- The piece ties a laminated magnet armature to the plastic carrier that it moves.
- Datum: x = 0 at the middle of the armature's 22 mm thickness.
- Armature: a slot 11.2 × 1.28 mm runs right through it along x.
- Carrier: two cheeks, from x = ±11.3 to ±14. The near cheek (+x) has a slot 11.3 × 1.4 mm, the far one 10.3 × 1.4 mm, both in line with the armature's.
- Load: 62 N of spring force across the flat of the key, shared by both cheeks, with a blow at each end of every stroke.
- It goes in from +x in one push by hand, without tools, and must then stay in by itself.
- Warm, dry air beside a coil.
- 100,000 a year.

One push with no tool means that the key has to be its own spring, so it is blanked flat from 1.2 mm spring-hard stainless strip. Nothing is bent.

A head 13.5 mm wide can't enter the near cheek's 11.3 mm slot and stops the push. From the other end a 5 mm slit runs 25 mm deep and leaves two legs. Their barbs stand 11 mm across and must pass a 10.3 mm slot, so each leg bends in by 0.35 mm. Over about 20 mm of a 3 mm leg, the strain is 1.5 × 3 × 0.35 / 20² = 0.4%, which this steel springs back from. Behind the far cheek the barbs open again, and head and barbs hold the cheeks with 0.2 mm of play. The leg tips taper to find the slot.

In service each cheek carries 31 N about 1.65 mm from the armature's face. On two legs of 2.5 × 1.2 mm that is about 43 MPa, a low stress for a part struck at every stroke.

The model, in OpenSCAD:

```openscad
// Armature key. A forked leaf: its head bears on one cheek of the carrier, and its barbs spring out behind the other.

$fn = 96;

PLAY = 0.3;
STACK = 22;
KEY = [28, 11, 1.2];
KEY_HEAD = [2, 13.5];
KEY_SLIT = [25, 5];
KEY_BARB = [2.5, 0.5];

end = KEY[0] / 2 + 0.1;
edge = KEY[1] / 2;
shoulder = 0.5 - STACK / 2;
tip = -end - KEY_BARB[0];
neck = edge - KEY_BARB[1];

// One side of the outline, from the head to the tip
side = [
    [end + KEY_HEAD[0], KEY_HEAD[1] / 2],
    [end, KEY_HEAD[1] / 2],
    [end, edge],
    [shoulder, edge],
    [shoulder, neck],
    [-end, neck],
    [-end, edge],
    [-end - 0.5, edge],
    [tip, neck - PLAY]
];

module outline() {
    polygon(concat(
        side,
        [for (i = [len(side) - 1 : -1 : 0]) [side[i][0], -side[i][1]]]
    ));
}

module slot(length, width) {
    hull()
        for (x = [-1, 1])
            translate([x * (length - width) / 2, 0])
                circle(d = width);
}

module key() {
    linear_extrude(height = KEY[2])
        difference() {
            outline();
            translate([tip, 0])
                slot(2 * KEY_SLIT[0], KEY_SLIT[1]);
        }
}

key();
```
